- Protects a hair straightener's cord where it leaves the handle, and passes the cord's pull to a rigid plug that turns in the handle.
- Datum: the handle's rear face, 21 mm across, and the plug's axis. The boot turns with the plug and must not rub on that face.
- Plug end: 10 mm across, with a neck 8 mm across from 1.8 to 3.4 mm behind the face, then a 10 mm barb to 5 mm.
- Cord: round, 5 mm, flexible jacket, leaving on the axis.
- The cord should lead off to one side, out of line with the user's forearm.
- Pull: 156 N on the cord. Bending: at every stroke, in all directions.
- 200,000 a year.

The boot is TPU, injection moulded over cord and plug. It is soft enough to bend with the cord and strong enough to hold it.

It fills the plug's neck and hooks behind the barb: 156 N on 28 mm² is 5.5 MPa. On the cord only the 13 mm of jacket between the plug and the first slot can be counted on: 156/(π × 5 × 13) = 0.76 MPa. The slotted tail adds little, as its spines stretch. That grip needs a pull test.

The front is a cone, 19.6 mm across, that starts about 0.6 mm behind the handle so that it turns free. From it a 34.5 mm tail leads off at 58° and thins from 9.4 to 7 mm, so it gets softer toward its end.

Two rows of 13 slots, 1 mm wide at 1.7 mm pitch, cut the tail down to the cord. They leave two narrow spines, so the tail bends most easily across the plane of its angle. The mould parts in that plane.

CAD program (CadQuery, mm):

```python
"""Cord boot."""

from math import cos, radians, sin, tan
import cadquery as cq

JOURNAL_R = 5
JACKET_X = 51.5
BARB_X = (54.5, 56)
CONE_X, CONE_R, KNEE_X, TAIL_ANGLE, TAIL_L, TAIL_R, CORD_D = 51.5, 9.8, 58.3, 58, 34.5, (4.7, 3.5), 5
BEND_R = 6
SLOTS, SLOT_PITCH, FIRST_SLOT = 13, 1.7, 12

# Lengthwise plane of the tail: x across the cord, y along the tail
TAIL = cq.Plane(
    origin=(KNEE_X, 0, 0),
    xDir=(0, 0, 1),
    normal=(sin(radians(TAIL_ANGLE)), cos(radians(TAIL_ANGLE)), 0),
)


def turned(points):
    """Revolves (x, r) about X."""
    return cq.Workplane("XY").polyline(points).close().revolve(360, (0, 0, 0), (1, 0, 0))


def along_tail(distance):
    return (KNEE_X + distance * cos(radians(TAIL_ANGLE)), -distance * sin(radians(TAIL_ANGLE)))


def cord_end():
    """The cord as it lies in plug and boot."""
    tangent = BEND_R * tan(radians(TAIL_ANGLE / 2))
    path = (
        cq.Workplane("XY")
        .moveTo(JACKET_X, 0)
        .lineTo(KNEE_X - tangent, 0)
        .tangentArcPoint(along_tail(tangent), relative=False)
        .lineTo(*along_tail(TAIL_L + 5))
        .wire()
    )
    return cq.Workplane("YZ", origin=(JACKET_X, 0, 0)).circle(CORD_D / 2).sweep(path)


def plug_form():
    """The barbed end of the plug, which the boot grips."""
    neck = JOURNAL_R - 1
    return turned([
        (CONE_X - 1, 0), (CONE_X - 1, JOURNAL_R), (CONE_X + 1, JOURNAL_R), (CONE_X + 1.3, neck),
        (BARB_X[0] - 0.1, neck), (BARB_X[0], JOURNAL_R), (BARB_X[1] - 0.3, JOURNAL_R), (BARB_X[1], 0),
    ])


def boot_form():
    slots = (
        cq.Workplane(TAIL)
        .pushPoints([(way * 3.5, FIRST_SLOT + k * SLOT_PITCH) for k in range(SLOTS) for way in (-1, 1)])
        .slot2D(5.4, 1)
        .extrude(6, both=True)
    )
    tail = (
        cq.Workplane(TAIL)
        .polyline([(0, 0), (TAIL_R[0], 0), (TAIL_R[1], TAIL_L), (0, TAIL_L)])
        .close()
        .revolve(360, (0, 0, 0), (0, 1, 0))
        .edges(cq.selectors.RadiusNthSelector(0))
        .fillet(0.7)
        .cut(slots)
    )
    # The cone is cut off aslant behind the knee
    beyond = (
        cq.Workplane(cq.Plane(origin=(KNEE_X + 5.8, 0, 0), xDir=(0, 0, 1), normal=(1, 0.45, 0)))
        .rect(40, 40)
        .extrude(20)
    )
    return (
        turned([(CONE_X, 0), (CONE_X + 0.3, CONE_R), (CONE_X + 18, CONE_R - 5.5), (CONE_X + 18, 0)])
        .cut(beyond)
        .faces("%PLANE")
        .edges()
        .fillet(3.5)
        .union(tail)
    )


def make_cord_boot():
    """About its knee, which is 7.3 mm behind the handle's rear face. Before this last shift, that face is at x = 51."""
    return boot_form().cut(plug_form()).cut(cord_end()).translate((-KNEE_X, 0, 0))


result = make_cord_boot()
```
